- Shows a status LED, inside a sealed sensor, to people standing beside it.
- Datum: the flat ceiling inside the housing, z up.
- Hole through the roof: 5 mm, upright. The roof's outside is at z = 4.87 there and slopes by 7°.
- A 0.25 mm film with a 5.4 mm hole lies on the roof.
- The LED sits on a board whose face is at z = -3.2. The board is fitted after this part, from below.
- Hose water must not get in, and a poke from outside or inside must not push the part through.
- 200 a year.

Acrylic carries the light with little loss and polishes clear after turning. At 200 a year a rod and a lathe are enough.

The stem is 4.94 mm across, which leaves a thin, even gap in the 5 mm hole for the glue that also seals it. It is 5.77 mm long and so stands 0.9 mm out of the roof, or about 0.65 mm above the film. That lets the light be seen from the side, but only if this end is matt. Light that enters through the flat bottom meets the stem's wall at 48° or more from square, past acrylic's limit of 42°, so a clear wall lets none of it out sideways. Polish the bottom, and rub the top, its chamfer and the rim below it matt with fine abrasive paper before the part is glued in. A 0.5 mm chamfer takes off the sharp edge.

A flange of 7 mm bears on the ceiling and stops the part from being pulled or pushed outwards. A poke inwards is held by the glue alone. The flange is 1.5 mm thick, so 1.7 mm is left above the board for the LED.

The part in CadQuery (millimetres):

```python
"""Light pipe."""

import math
import cadquery as cq

BOARD_T = 1.6
SENSOR_Z = 57.5
SENSOR_L = 68
EAVES = 46.5
CROWN = 52.5
BACK_TOP_X = 33.2
PIPE_X, PIPE_D, PIPE_PROUD = -12.3, 5, 0.9
PIPE_FLANGE_D, PIPE_FLANGE_T, PIPE_PLAY = 7, 1.5, 0.06
SPIGOT_H = 1
TOWER_H = 11.5
STANDOFF_L = 30
CPU_PAD_GAP = 3.2
PLATE_Z = SENSOR_Z - SPIGOT_H
IMAGER_Z = PLATE_Z + TOWER_H
CPU_Z = IMAGER_Z + BOARD_T + STANDOFF_L + BOARD_T
CEILING = CPU_Z + CPU_PAD_GAP - SENSOR_Z
ARCH_X = (BACK_TOP_X - SENSOR_L / 2) / 2
ARCH_R = ((BACK_TOP_X - ARCH_X) ** 2 + (CROWN - EAVES) ** 2) / (2 * (CROWN - EAVES))
PIPE_L = CROWN - ARCH_R + math.sqrt(ARCH_R**2 - (PIPE_X - ARCH_X) ** 2) + PIPE_PROUD - CEILING

flange = cq.Workplane("XY").circle(PIPE_FLANGE_D / 2).extrude(-PIPE_FLANGE_T)

pipe = (
    cq.Workplane("XY")
    .circle((PIPE_D - PIPE_PLAY) / 2)
    .extrude(PIPE_L)
    .faces(">Z")
    .edges()
    .chamfer(0.5)
    .union(flange)
)

result = pipe
```
